A ten-inch quadcopter needs propellers of both hands; this one turns clockwise, seen from above.

- Diameter 254 mm. The next rotor's axis is 262 mm away, with an equal disc.
- It sits on a flat, round seat 15 mm across and is centred on a 5 mm shaft. A nut with an 11.8 mm flange clamps it. The shaft's thread starts 6 mm above the seat and ends at 16.5 mm; the nut is 7 mm high.
- No key or pin: friction carries up to 0.74 N m.
- It must bear 44 N of thrust at 13,500 rpm. Most flying is at 5 to 11 N.
- It strikes grass and twigs, and pilots replace it often, so it must be cheap.
- 24,000 a year with new craft.

Cheap, twisted blades in these numbers mean injection moulding. PA6 with 30% glass is stiff enough for a thin blade and tough enough for grass.

Three blades share the thrust. Each carries 14.7 N at about 70% of the radius. At 20 mm radius, where the section is 20 mm wide and 3.2 mm thick, bending gives roughly 50 MPa. The blade's own pull, about 4.5 g at 60 mm radius and full speed, adds some 12 MPa. Blades are widest, 26.6 mm, at a third of the radius, and thin out to 1 mm at the tip. The pitch is 127 mm from 56 mm radius outward; nearer the hub the blade lies flatter than that pitch asks.

The hub is 21 mm across and 8 mm high, so the nut sits wholly on thread. With friction of 0.2 at a mean radius of 5 mm, the nut must clamp with about 740 N. Six pockets from below, 5.5 mm deep, keep the hub from sinking as it cools. The bore is 5.1 mm, drilled after moulding for a true centre.

CAD program (CadQuery, mm):

```python
"""Propeller CW."""

import math
import cadquery as cq

PROP_R, PROP_PITCH, BLADES = 127, 127, 3
HUB_D, HUB_H, PROP_BORE, PROP_LEAD_IN, PROP_DRAFT = 21, 8, 5.1, 0.5, 1  # 5 mm standard bore
HUB_POCKETS, POCKET_D, POCKET_AT, POCKET_H = 6, 4.4, 6.4, 5.5
EDGE_LAND, CAMBER, BLADE_Z = 0.6, 0.035, 4
BLADE = [(6, 6.5, -6.5, 5.8, 12), (12, 8, -7.5, 4.3, 19), (20, 10.8, -9.6, 3.2, 25), (30, 13.4, -11.4, 2.8, 26), (42, 14.6, -12, 2.5, 24),
         (56, 14.4, -11, 2.3, None), (72, 13.2, -9.4, 2.1, None), (90, 11.2, -7.5, 1.8, None), (106, 9.2, -6.2, 1.6, None),
         (116, 7.8, -5.4, 1.4, None), (122, 6.5, -4.9, 1.3, None), (125, 4.8, -4.6, 1.2, None), (PROP_R, 1.5, -4.4, 1, None)]


def blade_line(station, hand, s, side=0):
    """A point of a blade's section: s runs from the leading edge (0) to the trailing edge (1); side is 1 on the back, -1 on the face."""
    r, lead, trail, thick, angle = station
    slope = math.tan(math.radians(angle)) if angle else PROP_PITCH / (2 * math.pi * r)
    y = lead + (trail - lead) * s
    middle = BLADE_Z + (y - (lead + trail) / 2) * slope + CAMBER * (lead - trail) * (4 * s * (1 - s) - 0.5)
    swell = math.sin(math.pi * s ** 0.7) if 0 < s < 1 else 0
    return cq.Vector(r, hand * y, middle + side * (EDGE_LAND + (thick - EDGE_LAND) * swell) / 2)


def blade_curve(station, hand, side):
    steps = [0, 0.06, 0.18, 0.36, 0.58, 0.8, 1]
    return cq.Edge.makeSpline([blade_line(station, hand, s, side) for s in steps], parameters=steps)


def blade_section(station, hand):
    back, face = blade_curve(station, hand, 1), blade_curve(station, hand, -1)
    return cq.Wire.assembleEdges([
        back,
        cq.Edge.makeLine(back.endPoint(), face.endPoint()),
        face,
        cq.Edge.makeLine(face.startPoint(), back.startPoint()),
    ])


def hub_pockets():
    return (
        cq.Workplane("XY")
        .polarArray(POCKET_AT, 0, 360, HUB_POCKETS)
        .circle(POCKET_D / 2)
        .extrude(POCKET_H, taper=PROP_DRAFT)
    )


def make_propeller(hand):
    bore, lean = PROP_BORE / 2, HUB_H / 2 * math.tan(math.radians(PROP_DRAFT))
    blade = cq.Workplane(obj=cq.Solid.makeLoft([blade_section(station, hand) for station in BLADE]))
    propeller = (
        cq.Workplane("XZ")
        .polyline([(bore + PROP_LEAD_IN, 0), (HUB_D / 2 - lean, 0), (HUB_D / 2, BLADE_Z),
                   (HUB_D / 2 - lean, HUB_H), (bore, HUB_H), (bore, PROP_LEAD_IN)])
        .close()
        .revolve(360, (0, 0, 0), (0, 1, 0))
        .faces(">Z").edges(cq.selectors.RadiusNthSelector(-1)).fillet(0.5)
    )
    for i in range(BLADES):
        propeller = propeller.union(blade.rotate((0, 0, 0), (0, 0, 1), i * 360 / BLADES))
    return propeller.cut(hub_pockets())


result = make_propeller(-1)
```
